Under the front of a 167 g quadcopter, one part must close the belly, carry a tilting camera and hold an infrared board. Coordinates are x right, y forward, z from the floor, in mm. The body offers two posts, 3.5 across, ending at (±9.7, 45.4), z 20, for 1.7 mm screws. The camera's 5 mm trunnions turn at y 73, z 18 either side of a 28.4 gap, and an idler's 1.6 mm axle at y 62.75 on the right; a second part closes these bearings from above, with 1.4 mm screws at (±17.3, 80.2). The camera tilts down by 60°; a lug 1.6 thick, reaching 3.9 behind the axis at the left trunnion, must stop it 3° past either end. A servo fills x -2.5 to 14.4, y 48.4 to 56.6 and z 6.7 to 22.1. A spring leg presses down with 0.6 N at (-15.75, 66.5), z 14.8. The board lies at z 9, screwed at (±10.5, 29), with a receiver at (0, 29) that its emitters must not light directly; the receiver's lens hangs to z 3. The emitters shine down through the floor at (0, 44.2), (±13.2, 37.75) and (0, 15.8); their cover and the receiver's lens are glued on from below by 3.4 mm stems. Hard landings end here. Make 60,000 a year.

I split the camera's bearings at z 18, through the axis. This part then carries open half-rounds, 5.05 mm for the trunnions and 1.65 mm for the idler, which the mould forms without side cores and into which the camera is laid from above.

It is an ABS tub with a 1 mm floor at z 5.5 and 1.2 mm sides, running forward into two hollow cheeks. Ribs grip the servo with 0.03 mm of crush on each side, so its size may vary a little. Another rib takes the spring's leg. A notch in the left cheek stops the camera's lug at 3° above level; the stop at 63° down lies above z 18, so the second part must carry it.

A round chimney, 9 mm inside, rises to the board and shades the receiver.

The screws sit in deep wells whose tops take the body's posts 1 mm deep, which locates the cover. The wells' lower ends and two skids reach down to z 2.6. That is 0.4 mm below the lens, so they meet the floor first.

CAD program (CadQuery, mm):

```python
"""Belly cover."""

import math
import cadquery as cq

WALL = 1.2  # sides and cheeks
THIN = 1.0  # floor, wells and chimney
DRAFT = 0.7  # bosses, ribs and bores
CLOSE_FIT, FINE_FIT = 0.1, 0.05  # of the glued stems; of spigots and bearings, whose steel is fitted at the tool trial
LEAD_IN, NEST = 0.3, 1  # chamfer of pins and bores; how far a post enters its mate
BIG_CLEAR = 1.9
BIG_HEAD = 3.4
SMALL_PILOT = 1.1
BOSS = 3.3  # takes a small screw
FLOOR_Z = 7
TUB_PLAN = [(18.5, 56.5), (18.5, 26), (19.7, 20), (19.3, -4), (17, -30)]  # at the camera's axis
TILT_Y, TILT_Z, TILT_RANGE = 73, 18, 60
CHEEK_X, GAP_X, GAP_Y, CHEEK_R, CHEEK_BEVEL = 20.5, 14.2, 59.3, 9.4, 1.4
CHEEK_FROM, CHEEK_CORNERS, CHEEK_KNEE, CHEEK_TOP = 56.5, (-52, 57), (64, 28.8), 29.5
CHEEK_ROOF = [CHEEK_KNEE, (CHEEK_FROM - 4, CHEEK_TOP + 0.3)]
BELLY_Y, BELLY_Z = 10, 5.5
CHEEK_SCREW, BELLY_SCREW, BELLY_POST_Z, BELLY_POST_D = (17.3, 80.2), (9.7, 45.4), 20, 3.5
TRUNNION_D = 5
STOP_LUG, TILT_OVERRUN = (3.9, 1.6), 3  # reach and thickness of the lug that stops the head so many degrees past its range
COIL_WIRE = 0.35
COIL_R = 3
COIL_X = -15.75
COIL_LEG = 7.5
MODULE, PINION_TEETH, IDLER_TEETH, GEAR_X, GEAR_W, IDLER_PIN = 0.5, 17, 24, 15.6, 1.4, 1.6
CENTRES = MODULE * (PINION_TEETH + IDLER_TEETH) / 2
IDLER_Y, SERVO_Y = TILT_Y - CENTRES, TILT_Y - 2 * CENTRES
SERVO_X, SERVO_W, SERVO_L = (-2.5, 14.4), 8.2, 15.4
SERVO_RIBS = (0.3, 11.9)
CRUSH = 0.03
YOKE_DOWEL, DOWEL_D = (18.6, 60.6), 1.2
SENSOR_Z, SENSOR_EYE_Y, SIGNAL_EYE = 4.2, 29, (11.5, 20)
COLLAR_D = 6.6
STEM_D = 3.4
CHIMNEY_D = 9
SKID_Z, SKID_PLAN = 2.6, (16.6, 18, 13, 19)  # a hard landing ends on skids, 0.4 below the lens
EMITTERS = [((0, 44.2), 90), ((13.2, 37.75), 0), ((0, 15.8), 270), ((-13.2, 37.75), 180)]  # place and heading: ahead, right, behind, left
SENSOR_BOARD_Z = 9
SENSOR_SCREW = (10.5, 29)


def polar(r, angle, centre=(0, 0)):
    return (centre[0] + r * math.cos(math.radians(angle)), centre[1] + r * math.sin(math.radians(angle)))


def slope(angle):
    return math.tan(math.radians(angle))


def both(half):
    """A symmetric outline from its right half."""
    return [*half, *((-x, y) for x, y in reversed(half))]


def pair(point):
    return [point, (-point[0], point[1])]


def rect(x0, x1, y0, y1):
    return [(x0, y0), (x1, y0), (x1, y1), (x0, y1)]


def grown(points, by):
    """A polygon with each side moved outward."""
    corners = [cq.Vector(x, y, 0) for x, y in points]
    sides = [b - a for a, b in zip(corners, [*corners[1:], corners[0]])]
    hand = math.copysign(1, sum(p.cross(s).z for p, s in zip(corners, sides)))
    normals = [cq.Vector(s.y, -s.x, 0).normalized() * hand for s in sides]
    moved = [p + (m + n) * (by / (1 + m.dot(n))) for p, m, n in zip(corners, [normals[-1], *normals], normals)]
    return [(c.x, c.y) for c in moved]


def frustum(low, high):
    """The solid between two polygons whose sides are parallel."""
    walls = [(low[k - 1], low[k], high[k], high[k - 1]) for k in range(len(low))]
    faces = [
        cq.Face.makeFromWires(cq.Wire.makePolygon([cq.Vector(*p) for p in corners], close=True))
        for corners in (low, high, *walls)
    ]
    return cq.Workplane(obj=cq.Solid.makeSolid(cq.Shell.makeShell(faces)))


def block(points, z0, z1, lean=0.0, at=None, inset=0.0):
    """A prism whose sides lean inward going up; the outline is true at height `at`."""
    at = z0 if at is None else at
    return frustum(*([(x, y, z) for x, y in grown(points, -inset - (z - at) * slope(lean))] for z in (z0, z1)))


def rib(points, root, tip):
    """A drafted rib that has the given outline at its tip."""
    return block(points, root, tip, math.copysign(DRAFT, tip - root), at=tip)


def peg(points, root, tip, d, draft=DRAFT):
    """Drafted bosses or core pins with diameter d at their tips."""
    length = abs(tip - root)
    way = cq.Vector(0, 0, math.copysign(1, tip - root))
    return cq.Workplane().newObject(
        [cq.Solid.makeCone(d / 2 + length * slope(draft), d / 2, length, cq.Vector(x, y, root), way) for x, y in points]
    )


def hole(points, z0, z1, d):
    return cq.Workplane("XY", origin=(0, 0, z0)).pushPoints(points).circle(d / 2).extrude(z1 - z0)


def dowel(points, root, tip, d):
    """Pins with a lead-in at their tips."""
    return hole(points, root, tip, d).faces(">Z").edges().chamfer(LEAD_IN)


def funnel(points, mouth, way, d):
    """The lead-in of a bore that runs up (way 1) or down from its mouth."""
    return peg(points, mouth - way * 0.1, mouth + way * (LEAD_IN + 0.1), d - 0.2, 45)


def seat_for(points, mouth, floor, d):
    """A short bore with a lead-in, which takes a spigot of diameter d."""
    way = math.copysign(1, floor - mouth)
    return hole(points, mouth - way * 0.1, floor, d + FINE_FIT).union(funnel(points, mouth, way, d + FINE_FIT))


def rod(y, z, x0, x1, d):
    return cq.Workplane("YZ", origin=(x0, 0, 0)).center(y, z).circle(d / 2).extrude(x1 - x0)


def across(profile, x0=-90.0, x1=90.0):
    """A side view (y, z) drawn out along x."""
    return cq.Workplane("YZ", origin=(x0, 0, 0)).polyline(profile).close().extrude(x1 - x0)


def cheek_ring(x, inset):
    centre, r = (TILT_Y, TILT_Z), CHEEK_R - inset
    low, high = (polar(r, a, centre) for a in CHEEK_CORNERS)
    return (
        cq.Workplane("YZ", origin=(x, 0, 0))
        .moveTo(*low)
        .threePointArc(polar(r, 0, centre), high)
        .lineTo(CHEEK_KNEE[0], CHEEK_KNEE[1] - inset)
        .lineTo(CHEEK_ROOF[1][0], CHEEK_ROOF[1][1] - inset)
        .lineTo(CHEEK_FROM - 4, BELLY_Z - 0.9 + inset)
        .close()
        .val()
    )


def yoke_body(inset):
    """The U that carries the camera, below its seam, and a little past the seam."""
    edge = CHEEK_X - CHEEK_BEVEL - 0.65 * inset
    rings = [cheek_ring(x, inset + cut) for x, cut in ((-edge - 2, 2), (-edge, 0), (edge, 0), (edge + 2, 2))]
    z0, z1 = TILT_Z + inset, TILT_Z - 16
    gap = both([(GAP_X, 99), (GAP_X, GAP_Y + 1.5), (GAP_X - 1.5, GAP_Y)])
    return (
        cq.Workplane(obj=cq.Solid.makeLoft(rings, True))
        .intersect(block(rect(-CHEEK_X, CHEEK_X, CHEEK_FROM, 95), z0, z1, -1, at=TILT_Z, inset=inset))
        .cut(block(gap, z0 + 1, z1, DRAFT, at=TILT_Z, inset=-inset))
    )


def belly_body(inset):
    plan = [(TUB_PLAN[0][0], GAP_Y + (0.1 if inset else -0.05)), *TUB_PLAN[1:3], (TUB_PLAN[2][0], BELLY_Y - 3)]
    side = inset * WALL / THIN  # the sides are thicker than the floor
    body = block(both(plan), BELLY_Z + inset, TILT_Z + inset, -1, at=TILT_Z, inset=side)
    if not inset:
        body = body.faces("<Z").edges().chamfer(0.7)
    return body.cut(across(rect(0, BELLY_Y + 0.3 + inset, 0, 30))).union(yoke_body(side))


def stop_window():
    # The camera's lug swings in this window of the left cheek; its lower end is one stop, and the part above has the other
    reach, half = STOP_LUG[0] + 0.4, STOP_LUG[1] / 2
    low, high = -TILT_OVERRUN, TILT_RANGE + TILT_OVERRUN
    corners = [
        *(polar(half, low - 90, polar(u, low)) for u in (0, reach)),
        *(polar(reach + 0.1, a) for a in (0, 20, 40, 60)),
        *(polar(half, high + 90, polar(u, high)) for u in (reach, 0)),
    ]
    return across([(TILT_Y - x, TILT_Z + y) for x, y in corners], -GAP_X - 2, -GAP_X + 0.5)


def gear_pads():
    # Ribs that bear the idler's pin and the cap's dowels, and keep the head's pinion on its flats
    x0, x1, y = GEAR_X + GEAR_W + 0.3, CHEEK_X - 0.5, YOKE_DOWEL[1]
    plans = [
        rect(x0, x1, y - 1.3, IDLER_Y + 1.7),
        rect(-x1, -x0, y - 1.3, y + 1.3),
        rect(x0, x1, TILT_Y - THIN / 2, TILT_Y + THIN / 2),
    ]
    pads = cq.Workplane()
    for plan in plans:
        pads = pads.union(rib(plan, TILT_Z - 13, TILT_Z))
    return pads.intersect(yoke_body(THIN / 2))


def servo_ribs():
    # Two crush ribs ahead of the servo and two behind it, each with a lead-in
    ribs = cq.Workplane()
    face, top = SERVO_W / 2 - CRUSH, TILT_Z - 0.5
    for x in SERVO_RIBS:
        for way, depth in ((1, GAP_Y - 0.5 - SERVO_Y), (-1, SERVO_W / 2 + 1.5)):
            profile = [(face, BELLY_Z + 0.5), (face, top - 1), (face + 0.5, top), (depth, top), (depth + 0.15, BELLY_Z + 0.5)]
            view = across([(SERVO_Y + way * u, z) for u, z in profile])
            ribs = ribs.union(view.intersect(rib(rect(x - 0.45, x + 0.45, 40, 65), BELLY_Z, TILT_Z)))
    return ribs


def belly_tail():
    """What is left open behind the belly cover's low rear wall."""
    x = TUB_PLAN[2][0] - WALL + 0.03
    return across(
        [(0, FLOOR_Z + 0.3), (BELLY_Y + 0.35, FLOOR_Z + 0.3), (BELLY_Y + 1.05, TILT_Z + 1), (0, TILT_Z + 1)]
    ).union(block(rect(-x, x, 0, BELLY_Y + 2), FLOOR_Z + WALL, 20, -1, at=TILT_Z))


def make_belly_cover():
    floor, eye = BELLY_Z + THIN, (0, SENSOR_EYE_Y)
    y = TILT_Y - COIL_LEG + 1  # the tilt spring's leg bears here
    inside = (
        cq.Workplane()
        .union(peg(pair(CHEEK_SCREW), 9, TILT_Z, BOSS))
        .union(peg(pair(SENSOR_SCREW), BELLY_Z, SENSOR_BOARD_Z, BOSS))
        .union(peg([eye], BELLY_Z, SENSOR_BOARD_Z, CHIMNEY_D + 2 * THIN))  # closes against the board and shades the receiver from the emitters
        .union(rib(rect(SERVO_X[1] + 0.05, SERVO_X[1] + 1.05, SERVO_Y - 3, SERVO_Y + 3), BELLY_Z, 10))  # the servo's end stop and bed
    )
    for x in (2, 10):
        inside = inside.union(rib(rect(x, x + 1, SERVO_Y - 3, SERVO_Y + 3), BELLY_Z, TILT_Z + SERVO_W / 2 - SERVO_L))
    inside = inside.union(
        rib(rect(COIL_X - 0.8, -GAP_X - 0.5, y - 0.5, y + 0.5), BELLY_Z, TILT_Z - COIL_R - COIL_WIRE / 2)
    ).intersect(belly_body(THIN / 2))

    screws = pair(BELLY_SCREW)
    skids = block(rect(*SKID_PLAN), SKID_Z, BELLY_Z + 0.5, -8, at=SKID_Z).mirror("YZ", union=True)
    return (
        belly_body(0)
        .cut(belly_body(THIN))
        .cut(belly_tail())
        .union(inside)
        .union(gear_pads())
        .union(servo_ribs())
        .union(dowel(pair(YOKE_DOWEL), TILT_Z, TILT_Z + 1.5, DOWEL_D))
        .union(peg(screws, BELLY_Z + 0.5, BELLY_POST_Z + NEST, BIG_HEAD + 2 * THIN - 0.1))
        .union(peg(screws, BELLY_Z + 0.5, SKID_Z, BIG_HEAD + 2 * THIN + 0.4))
        .union(skids)
        .union(hole([eye], SENSOR_Z + 0.1, BELLY_Z, COLLAR_D))
        .cut(peg(screws, SKID_Z - 1, BELLY_POST_Z - 1.5, BIG_HEAD, 0.55))
        .cut(funnel(screws, SKID_Z, 1, BIG_HEAD + 0.3))
        .cut(hole(screws, floor, BELLY_POST_Z + 1, BIG_CLEAR))
        .cut(seat_for(screws, BELLY_POST_Z + NEST, BELLY_POST_Z, BELLY_POST_D + 0.02))
        .cut(hole(pair(CHEEK_SCREW), TILT_Z - 3.6, TILT_Z + 1, SMALL_PILOT))
        .cut(hole(pair(SENSOR_SCREW), BELLY_Z - 1, SENSOR_BOARD_Z + 1, SMALL_PILOT))
        .cut(hole([eye, SIGNAL_EYE, *(p for p, _ in EMITTERS)], SENSOR_Z, floor + 0.2, STEM_D + CLOSE_FIT))
        .cut(hole([eye], floor, SENSOR_BOARD_Z, CHIMNEY_D))
        .cut(rod(TILT_Y, TILT_Z, -GAP_X - 2, GAP_X + 2, TRUNNION_D + FINE_FIT))
        .cut(stop_window())
        .cut(rod(IDLER_Y, TILT_Z, GAP_X - 0.5, CHEEK_X - WALL - 0.1, IDLER_PIN + FINE_FIT))
    )


result = make_belly_cover()
```
